Three of these shafts in every shaker carry its platform round a 3 mm circle, so 9,000 a year are needed, all with the same throw. On the main axis, with z = 0 at the base's top, each runs in two bearings of 8 mm bore and 7 mm width, with an 8 mm long sleeve between their inner rings, in a stack from z = −22 to 0; a third such bearing, from z = 24 to 31, sits 1.5 mm off that axis, and all inner rings must be clamped endwise. One shaft in three drives through a pulley of 15.03 mm bore, whose M4 set screw at z = 5.5 must fix its angle opposite the throw, and another carries a plastic disc with a D-shaped bore and a snap ridge at z = 4.5; the platform pulls with up to 35 N at 1,500 rpm.

One shape serves all three places, which makes equal throws easier to hold. It is turned from C45 bar; the post is turned in offset jaws, and both 8 mm seats are ground.

The collar is 15 mm across. That covers the post's 11 mm shoulder, which reaches 5.5 + 1.5 = 7.0 mm from the main axis. The 11 mm shoulders touch only the inner rings.

The journal is 21.4 mm long and the post 6.4 mm, each 0.6 mm shorter than its bearing stack. A washer under an M4 screw in each end therefore clamps the rings before it meets the shaft.

A flat 6.5 mm from the axis gives the set screw its angle and the disc its D. A groove 14.2 mm across takes the snap ridge.

If one shaft takes all 35 N, bending at the middle of the upper base bearing is 35 x 31 / 50.3 = 22 MPa, which plain C45 carries easily.

The model, in OpenSCAD:

```openscad
// Eccentric.

$fn = 96;

throw = 1.5;
bearing_bore = 8;
bearing_w = 7;
// the washers clamp the narrowest rings before they meet the shaft
bore_depth = 22;
journal_short = 0.6;
shaft_tap = 9;
collar_d = 15;
collar_h = 24;
step_d = 11;
step_h = 1;
flat_y = -6.5;
flat_z = 3;
// takes the barb of the speed disc
groove_d = 14.2;
groove_z = 4.5;
groove_w = 2;
edge_break = 0.4;
eps = 0.01;

journal_z = journal_short - bore_depth;
post_z = collar_h + bearing_w - journal_short;

// A cylinder from z0 to z1.
module round_between(d, z0, z1) {
    translate([0, 0, z0])
        cylinder(d = d, h = z1 - z0);
}

// A bearing seat that stands on z = 0, with its free end chamfered.
module seat(length) {
    hull() {
        cylinder(d = bearing_bore, h = length - edge_break);
        cylinder(d = bearing_bore - 2 * edge_break, h = length);
    }
}

// A threaded hole and its tap drill, upwards from z = 0.
module tapped_hole() {
    round_between(4, -eps, shaft_tap);
    round_between(3.3, -eps, shaft_tap + 2.4);
}

difference() {
    union() {
        // ground 8 h6 for bearings 608, which the end screws clamp
        mirror([0, 0, 1])
            seat(-journal_z);
        round_between(step_d, 0, step_h);
        round_between(collar_d, step_h, groove_z - groove_w / 2);
        round_between(groove_d, step_h, groove_z + groove_w / 2);
        round_between(collar_d, groove_z + groove_w / 2, collar_h - step_h);
        translate([0, throw, 0]) {
            round_between(step_d, collar_h - step_h, collar_h);
            translate([0, 0, collar_h])
                seat(post_z - collar_h);
        }
    }

    // the set screw bears here, and so fixes the pulley's angle to the throw
    translate([-collar_d / 2, flat_y - 2, flat_z])
        cube([collar_d, 2, collar_h]);

    translate([0, 0, journal_z])
        tapped_hole();
    translate([0, throw, post_z])
        mirror([0, 0, 1])
            tapped_hole();
}
```
